Two half shells form a round housing at a robot's foot, 443 mm in outside radius with a wall of 4.76 mm. At the top they are held by nothing, and the two joints between them can gape. Design one half of a band that ties them together there; a second one completes the circle. Measure from a joint and from the shells' top edge. Each shell has M4 threads 8 mm below the edge, at 5, 45 and 85° from the joint. A cover that turns with the robot passes 4 mm above the edge and reaches out to 450 mm radius; stay under it in both directions. The shells come off for service, so the band must too.

If the band were split where the shells are, it would tie nothing. So each half is centred on a joint and takes three screws in either shell.

It is a strip of mild steel sheet, 16 mm high and 4.76 mm thick, rolled to fit the shells' 443 mm. That brings its outside to 447.8 mm, inside the cover's 450. It spans 179.8°, so the two halves do not jam against each other.

The six holes are at ±5, ±45 and ±85° from its middle, at half its height, which puts the band's upper edge level with the shells'. They are countersunk for M4. A normal cap head would stand 4 mm out, to 452 mm, and so beyond the cover; the countersunk head lies flush.

CAD program (build123d, mm):

```python
"""Drum rim: one half of the band. The joint that it ties lies at +x; z = 0 is the band's lower edge, 16 mm below the shells' top edge."""

import math
from collections import namedtuple
from build123d import *

CUT = Mode.SUBTRACT
CLEARANCE = {3: 3.4, 4: 4.5, 5: 5.5, 6: 6.6, 8: 9, 10: 11, 12: 13.5, 16: 17.5, 20: 22, 24: 26}
Drilled = namedtuple("Drilled", "at along d depth tap through sink pitch ream", defaults=[0, 0, False])


def polar(r, degrees, z=0):
    return Vector(r * math.cos(math.radians(degrees)), r * math.sin(math.radians(degrees)), z)


def facing(at, z_dir, x_dir=None):
    return Plane(Vector(at), x_dir=x_dir, z_dir=z_dir).location


def countersunk(points, along, m, depth, below=0):
    return [Drilled(Vector(p), along, CLEARANCE[m], depth, False, True, 2.24 * m + 2 * below) for p in points]


def rim(points):
    """A closed outline; a third number rounds that corner."""
    if isinstance(points, Wire):
        return points
    corners, edges, ends = [Vector(p[0], p[1]) for p in points], [], []
    for k, (p, c) in enumerate(zip(points, corners)):
        if len(p) < 3 or not p[2]:
            ends.append((c, None, c))
            continue
        u, v = (corners[k - 1] - c).normalized(), (corners[(k + 1) % len(points)] - c).normalized()
        half = math.acos(u.dot(v)) / 2
        ends.append((c + u * (p[2] / math.tan(half)), c + (u + v).normalized() * (p[2] / math.sin(half) - p[2]), c + v * (p[2] / math.tan(half))))
    for (a, middle, b), following in zip(ends, ends[1:] + ends[:1]):
        if middle is not None:
            edges.append(Edge.make_three_point_arc(a, middle, b))
        if (following[0] - b).length > 1e-6:
            edges.append(Edge.make_line(b, following[0]))
    return Wire(edges)


def core_d(h):
    """The drill for a hole."""
    return h.d - (h.pitch or h.ream * (0.3 if h.d <= 13 else 0.5))


def drilled_depth(h):
    return h.depth + (0 if h.ream else 3 * h.pitch or 2)


def drill(holes):
    """Cuts holes; under a blind thread, fit or countersink the drill leaves its point."""
    tools = []
    for h in holes:
        r, profile = h.d / 2, [(0, -1), (h.d / 2, -1), (h.d / 2, h.depth)]
        if h.sink:
            profile[1:2] = [(h.sink / 2 + 1, -1), (r, h.sink / 2 - r)]
        if (h.tap or h.ream or h.sink) and not h.through:
            core, floor = core_d(h) / 2, drilled_depth(h)
            profile += [(core, h.depth), (core, floor), (0, floor + 0.6 * core)]
        else:
            profile += [(0, h.depth)]
        tools.append(facing(h.at, h.along) * Solid.revolve(Plane.XZ * Face(rim(profile)), 360, Axis.Z))
    add(tools, mode=CUT)


def sector(r0, r1, a0, a1):
    """A piece of a ring, between two angles."""
    inner, outer = ([polar(r, a) for a in (a0, (a0 + a1) / 2, a1)] for r in (r0, r1))
    face = Face(Wire([Edge.make_line(inner[0], outer[0]), Edge.make_three_point_arc(*outer), Edge.make_line(outer[2], inner[2]), Edge.make_three_point_arc(*inner[::-1])]))
    return face if face.normal_at().Z > 0 else -face


SHEET_5 = 4.76
DRUM_R = 443
DRUM_SPAN = 179.8
RIM_SCREW_ANGLES = (-85, -45, -5, 5, 45, 85)
RIM_H = 16


def rolled(r, height):
    return extrude(sector(r - SHEET_5, r, -DRUM_SPAN / 2, DRUM_SPAN / 2), height)


RIM_HOLES = [h for a in RIM_SCREW_ANGLES for h in countersunk([polar(DRUM_R + SHEET_5, a, RIM_H / 2)], -polar(1, a), 4, 5)]

with BuildPart() as band:
    rolled(DRUM_R + SHEET_5, RIM_H)
    drill(RIM_HOLES)

result = band.part
```
